The base hangs a robot arm from a gantry, 585 kg with the base itself, and houses its wiring; 200 are needed a year. Measure from the mounting face, on the arm's vertical axis. Four M20 bolts on a 440 mm square hold it. At 185 mm it takes the fixed side of a reducer: a 300 mm pilot, fifteen M12 screws put in from the mounting side and a 10 mm dowel at 80 mm radius. A cable pipe with a 90 mm spigot and four M6 on a 112 mm circle enters from the same side, seated at 155 mm. The reducer's grease leaves through the base, from a ring at 102 mm radius to an M12 plug in the drum's side.

On one side, 222 mm off the axis, a stop slider 50 wide, 70 long and 48 high below its nose moves 38 mm either way. An 85 mm damper on each end strikes with 50 kN. A keeper plate on ten M10 screws holds the slider in. Beside it a 258 × 148 mm connector plate stands upright, 294 mm out. Fourteen leads and an earth wire pass inward through a 63 mm seal. The arm tilts the base with up to 7 kN m. Dust and splashes must stay out.

A drum for the reducer, a box for the connectors and a bolted foot make one hollow body, which at 200 a year is a sand casting. Ductile iron takes the damper's blow without cracking.

The drum is 410 mm across with walls of about 16 mm. Its roof is 30 mm thick under the reducer, so an M12 × 50 screw still has 20 mm in the reducer's thread. The foot is 30 mm thick and stands 4 mm off the gantry. Only four pads touch it, and these are milled flat.

The slider's slot is milled into the box roof, 316 mm long: 70 for the slider and 123 at each end for travel and damper. About 16 mm of iron remains between slot and wiring room, and about 20 mm behind each damper. The drum's wall closes the wiring room, and the seal's bore goes through it. The underside is recessed 10 mm for a lid that must not touch the gantry.

The part in CadQuery (millimetres):

```python
"""Base, drawn upside down: z = 0 is the mounting face, z points down from the gantry, and the connectors look to -x."""

import math
import cadquery as cq


def polar(radius, angle, centre=(0, 0)):
    return centre[0] + radius * math.cos(math.radians(angle)), centre[1] + radius * math.sin(math.radians(angle))


def ring(radius, count, first=0, centre=(0, 0)):
    return [polar(radius, first + 360 * k / count, centre) for k in range(count)]


def about(centre, spots):
    return [(centre[0] + x, centre[1] + y) for x, y in spots]


def mirrored(*spots):
    return [(way * x, y) for x, y in spots for way in (1, -1)]


PITCH = {4: 0.7, 5: 0.8, 6: 1, 8: 1.25, 10: 1.5, 12: 1.75, 16: 2}
TAP_DRILL = {4: 3.3, 5: 4.2, 6: 5, 8: 6.8, 10: 8.5, 12: 10.2, 16: 14}
CLEAR = {4: 4.5, 5: 5.5, 6: 6.6, 8: 9, 10: 11, 12: 13.5, 20: 24}
SLIP = 0.015
LEAD = 0.5  # lead-in chamfer
DRAFT = 1.5
STOCK = 3
CENTRE = (0, 0)
CRANK_ANGLES = (90, 210, 330)


def grouped(*rows):
    """Output screws in three groups between the cranks; a row is a radius, a count and the angle from one to the next."""
    return [polar(r, crank - 60 + step * (k - (n - 1) / 2)) for crank in CRANK_ANGLES for r, n, step in rows for k in range(n)]


J1_UNIT = dict(carrier=150, module=2, sun=54, planet=48, out_spots=grouped((132, 5, 14)), dowel=(0, -80))
BIG_DOWEL = (10, 30)
DOWEL_PROUD, DOWEL_FLOAT = 7, 0.5  # how far a carrier's dowel stands out of its face, and its room toward and from the axis


def crank_radius(unit):
    return unit["module"] * (unit["sun"] + unit["planet"]) / 2


FOOT_X, FOOT_Y, FOOT_TOP, FOOT_UNDER = 535, 550, 34, 4
ANCHORS = mirrored((220, 220), (220, -220))  # four M20
DRUM_R, DRUM_WALL, BASE_CEILING, J1_FACE, BASE_TOP = 205, 16, 155, 185, 190
BOX_FACE, BOX_HALF, BOX_MID = -294, 183, 86  # the connector box, whose roof houses J1's stop
ROOM_HALF, ROOM_ROOF, BULKHEAD, TRUNK_D, TRUNK_AT = 150, 126, -212, 63, 78  # the drum's wall shuts its wiring room, and the harness leaves by a seal in it
WIRING_ROOM = [(BOX_FACE + 16, -ROOM_HALF, 12), (-156, -ROOM_HALF, 12), (BULKHEAD, -60, 100), (BULKHEAD, 60, 100), (-156, ROOM_HALF, 12), (BOX_FACE + 16, ROOM_HALF, 12)]
PLATE_SPOTS, WINDOW_X, WINDOW_Y = about((0, BOX_MID), mirrored((40, -66), (40, 66), (120, -66), (120, 66))), 112, 57
PIPE_SPOTS = ring(56, 4, 45)
PIPE_SEAT = 90
EARTH_SPOT = (-70, -70)
GREASE_RING, OUTLET_ANGLE, OUTLET_AT = crank_radius(J1_UNIT), CRANK_ANGLES[2], 170
LID_SEAT = 10
BASE_LID_SPOTS = ring(201, 12) + [(x, way * (ROOM_HALF + 9)) for x in (-180, -260) for way in (-1, 1)] + [(BOX_FACE + 8, y) for y in (-85, 0, 85)]
SLIDER_AT = (-222, 0)
SLIDER_WIDE = 50
SLIDER_LONG = 70
SLIDER_T = 48
SLIDER_TRAVEL = 38
SLIDER_PLAY = 0.3
DAMPER_LONG = 85
KEEPER_SPOTS = about(SLIDER_AT, mirrored(*((39, y) for y in (-150, -60, 0, 60, 150))))
TOOLING_SPOTS = [(x, way * y) for x, y in ((-164, 210), (-120, 225), (120, 225), (240, 160)) for way in (1, -1)]


def site(side, level, spot=CENTRE):
    """A place on a face, with its z out of the metal."""
    a, b = spot
    way = 1 if side[0] == "+" else -1
    if side[1] == "X":
        return cq.Plane((level, a, b), (0, 1, 0), (way, 0, 0))
    if side[1] == "Y":
        return cq.Plane((a, level, b), (1, 0, 0), (0, way, 0))
    return cq.Plane((a, b, level), (1, 0, 0), (0, 0, way))


def outline(corners):
    """A sketch through corners (x, y) or (x, y, radius)."""
    points = [c[:2] for c in corners]
    sketch = cq.Sketch().polygon([*points, points[0]])
    for x, y, *radius in corners:
        if radius and radius[0]:
            sketch = sketch.reset().vertices(cq.selectors.NearestToPointSelector((x, y, 0))).fillet(radius[0])
    return sketch.reset()


def patch(size):
    """A sketch of a circle, or of an oblong with round corners."""
    if isinstance(size, tuple):
        wide, long, radius = size
        return cq.Sketch().rect(wide, long).vertices().fillet(radius).reset()
    return cq.Sketch().circle(size / 2)


def flat(side, level, spot, size, over=8):
    """The room above a machined face; over: how high the metal is cleared above it."""
    return cq.Workplane(site(side, level, spot)).placeSketch(patch(size)).extrude(over)


def seat(side, level, spot, size, depth):
    """A pocket; size: d, or width, height, corner radius."""
    return cq.Workplane(site(side, level, spot)).placeSketch(patch(size)).extrude(-depth)


def round_fit(side, level, d, depth):
    """A round seat with a lead-in, about the axis of the drum."""
    r = d / 2
    profile = [(0, 0), (r + LEAD, 0), (r, -LEAD), (r, -depth), (0, -depth)]
    tool = cq.Workplane("XZ").polyline(profile).close().revolve(360, (0, 0, 0), (0, 1, 0)).val()
    return cq.Workplane(obj=tool.moved(site(side, level).location))


def holes(side, level, spots, d, depth, kind="drill", through=False, sunk=None):
    """Drilled, reamed or tapped holes; sunk: counterbore d, depth."""
    r = d / 2
    if through:
        core, deep, tip = r, depth + 0.5, 0
    else:
        core = {"drill": r, "ream": r - 0.1, "tap": TAP_DRILL.get(d, 0) / 2}[kind]
        deep = depth + {"drill": 0, "ream": 0.5, "tap": 2 * PITCH.get(d, 0)}[kind]  # how deep the drill's full diameter goes
        tip = core / math.tan(math.radians(59))
    mouth = [(sunk[0] / 2, 0), (sunk[0] / 2, -sunk[1]), (r, -sunk[1])] if sunk else [(r, 0)]
    step = [(r, -depth), (core, -depth)] if core < r else []
    profile = [(0, 0), *mouth, *step, (core, -deep), (0, -deep - tip)]
    tool = cq.Workplane("XZ").polyline(profile).close().revolve(360, (0, 0, 0), (0, 1, 0)).val()
    return cq.Workplane("XY").newObject([tool.moved(site(side, level, spot).location) for spot in spots])


def turned(tools, angle):
    return tools.rotate((0, 0, 0), (0, 0, 1), angle)


# the foot
x, y = FOOT_X / 2, FOOT_Y / 2
side = [(x, -y, 40), (x, -140, 30), (x - 45, -90, 40), (x - 45, 90, 40), (x, 140, 30), (x, y, 40), (140, y, 30), (90, y - 35, 40)]
foot_corners = side + [(-a, b, r) for a, b, r in side[::-1]] + [(-140, -y, 30), (-90, 35 - y, 40), (90, 35 - y, 40), (140, -y, 30)]
foot = (
    cq.Workplane("XY", origin=(0, 0, FOOT_UNDER))
    .placeSketch(outline(foot_corners))
    .extrude(FOOT_TOP - FOOT_UNDER, taper=DRAFT)
    .faces(">Z").edges().fillet(5)
)

# the drum and the connector box
back, corner, neck = BOX_FACE - 6, 16, 20
neck_x, neck_y = -math.sqrt((DRUM_R + neck) ** 2 - (BOX_HALF + neck) ** 2), BOX_HALF + neck  # centre of the round between box and drum
on_drum = DRUM_R / (DRUM_R + neck)
body = (
    cq.Workplane("XY", origin=(0, 0, FOOT_UNDER))
    .moveTo(back, BOX_HALF - corner)
    .lineTo(back, corner - BOX_HALF)
    .tangentArcPoint((back + corner, -BOX_HALF), relative=False)
    .lineTo(neck_x, -BOX_HALF)
    .tangentArcPoint((on_drum * neck_x, -on_drum * neck_y), relative=False)
    .threePointArc((DRUM_R, 0), (on_drum * neck_x, on_drum * neck_y))
    .tangentArcPoint((neck_x, BOX_HALF), relative=False)
    .lineTo(back + corner, BOX_HALF)
    .tangentArcPoint((back, BOX_HALF - corner), relative=False)
    .close()
    .extrude(BASE_TOP + STOCK - FOOT_UNDER, taper=DRAFT)
    .faces(">Z").edges().fillet(8)
)


def where_they_meet(edge):
    """Whether an edge lies on both the foot and the body, above their common underside."""
    middle = cq.Vertex.makeVertex(*edge.positionAt(0.5).toTuple())
    return middle.Z > FOOT_UNDER + 0.01 and all(middle.distance(piece.val()) < 0.001 for piece in (foot, body))


base = foot.union(body).edges().filter(where_they_meet).fillet(10)
for spot in ANCHORS:
    base = base.union(cq.Workplane(obj=cq.Solid.makeCone(38, 46, FOOT_UNDER + STOCK, cq.Vector(*spot, -STOCK))))

# cores
inner = DRUM_R - DRUM_WALL
drum_core = (
    cq.Workplane("XZ")
    .placeSketch(outline([(0, -40), (inner - 3, -40), (inner, FOOT_UNDER), (inner - 5, BASE_CEILING - STOCK, 25), (42, BASE_CEILING - STOCK), (40, BASE_TOP + 30), (0, BASE_TOP + 30)]))
    .revolve(360, (0, 0, 0), (0, 1, 0))
)
room_core = (
    cq.Workplane("XY", origin=(0, 0, FOOT_UNDER))
    .placeSketch(outline(WIRING_ROOM))
    .extrude(ROOM_ROOF - FOOT_UNDER, taper=DRAFT)
    .faces(">Z").edges().fillet(6)
)
base = base.cut(drum_core).cut(room_core)

# mounting pads and lid seat
for spot in ANCHORS:
    base = base.cut(flat("-Z", 0, spot, 96))
base = (
    base.cut(flat("-Z", LID_SEAT, CENTRE, 424, 8))
    .cut(flat("-Z", LID_SEAT, (-205, 0), (250, 2 * ROOM_HALF + 44, 26), 8))
    .cut(holes("-Z", LID_SEAT, BASE_LID_SPOTS, 5, 9.5, "tap"))
)

# screw face, pipe seat, pipe screws and earth screw under the ceiling
base = (
    base.cut(flat("-Z", BASE_CEILING, CENTRE, 296, 6))
    .cut(round_fit("-Z", BASE_CEILING, PIPE_SEAT, J1_FACE - BASE_CEILING + 1))
    .cut(holes("-Z", BASE_CEILING, PIPE_SPOTS, 6, 12, "tap"))
    .cut(holes("-Z", BASE_CEILING, [EARTH_SPOT], 6, 13, "tap"))
)

# top face, box roof and reducer pilot
base = (
    base.cut(flat("+Z", BASE_TOP, CENTRE, 410, 5))
    .cut(flat("+Z", BASE_TOP, (-195, 0), (250, 2 * BOX_HALF + 34, 26), 5))
    .cut(round_fit("+Z", BASE_TOP, 2 * J1_UNIT["carrier"], BASE_TOP - J1_FACE))
)

# grease groove, vent of the reducer's bore, grease way and reducer screws
grease_groove = cq.Workplane(site("+Z", J1_FACE)).circle(GREASE_RING + 6).circle(GREASE_RING - 6).extrude(-4)
base = (
    base.cut(grease_groove)
    .cut(seat("+Z", J1_FACE, (70, 0), (68, 5, 2.49), 2))
    .cut(holes("+Z", J1_FACE, [polar(GREASE_RING, OUTLET_ANGLE)], 10, J1_FACE - OUTLET_AT))
    .cut(holes("+Z", J1_FACE, J1_UNIT["out_spots"], CLEAR[12], J1_FACE - BASE_CEILING, through=True))
)

# The pilot centres a reducer's carrier; its one dowel only clocks it, between the flanks of a radial slot
wide, long, r = BIG_DOWEL[0] + 2 * SLIP, BIG_DOWEL[0] + 2 * DOWEL_FLOAT, BIG_DOWEL[0] / 2
dowel_slot = (
    cq.Workplane(site("+Z", J1_FACE, J1_UNIT["dowel"]))
    .placeSketch(
        patch((wide + 2 * LEAD, long + 2 * LEAD, r + LEAD)),
        patch((wide, long, r)).moved(cq.Location((0, 0, -LEAD))),
        patch((wide, long, r)).moved(cq.Location((0, 0, -DOWEL_PROUD - 1))),
    )
    .loft(ruled=True)
)
base = base.cut(dowel_slot)

# slider's slot and keeper screws
base = (
    base.cut(seat("+Z", BASE_TOP, SLIDER_AT, (SLIDER_WIDE + 2 * SLIDER_PLAY, SLIDER_LONG + 2 * (SLIDER_TRAVEL + DAMPER_LONG), 6.5), SLIDER_T + SLIDER_PLAY))
    .cut(holes("+Z", BASE_TOP, KEEPER_SPOTS, 10, 23, "tap"))
)

# anchor holes, tooling holes and lifting bracket threads in the foot
base = (
    base.cut(holes("+Z", FOOT_TOP, ANCHORS, CLEAR[20], FOOT_TOP + STOCK, through=True, sunk=(44, 2)))
    .cut(holes("+Z", FOOT_TOP, TOOLING_SPOTS, 9, FOOT_TOP - FOOT_UNDER, through=True))
    .cut(holes("+Z", FOOT_TOP, mirrored((160, 245), (160, -245)), 16, FOOT_TOP - FOOT_UNDER, "tap", True))  # for the fork pockets that raise it to the gantry
)

# connector face, connector window, harness seal seat and plate screws
base = (
    base.cut(flat("-X", BOX_FACE, (0, 92), (2 * BOX_HALF + 20, 232, 10)))
    .cut(seat("-X", BOX_FACE, (0, BOX_MID), (2 * WINDOW_X, 2 * WINDOW_Y, 12), 28))
    .cut(seat("-X", BULKHEAD - 4, (0, TRUNK_AT), TRUNK_D, 34))
    .cut(holes("-X", BOX_FACE, PLATE_SPOTS, 6, 12.5, "tap"))
)

# stop block threads, where a cell narrows J1's range
for angle in (-90, -45, 45, 90):
    base = base.cut(turned(holes("+X", DRUM_R - 4, mirrored((18, 172)), 12, 20, "tap"), angle))

# J1 grease outlet
for size in ((12, 16, "tap"), (TAP_DRILL[12], DRUM_R - 4 - GREASE_RING)):
    base = base.cut(turned(holes("+X", DRUM_R - 4, [(0, OUTLET_AT)], *size), OUTLET_ANGLE))

# Each joint has one in either link: a two-pin gauge drops into the pair at the angle where the encoder is zeroed
base = base.cut(holes("-Y", 4 - DRUM_R, [(0, 172)], 5, 8, "ream"))

result = base
```
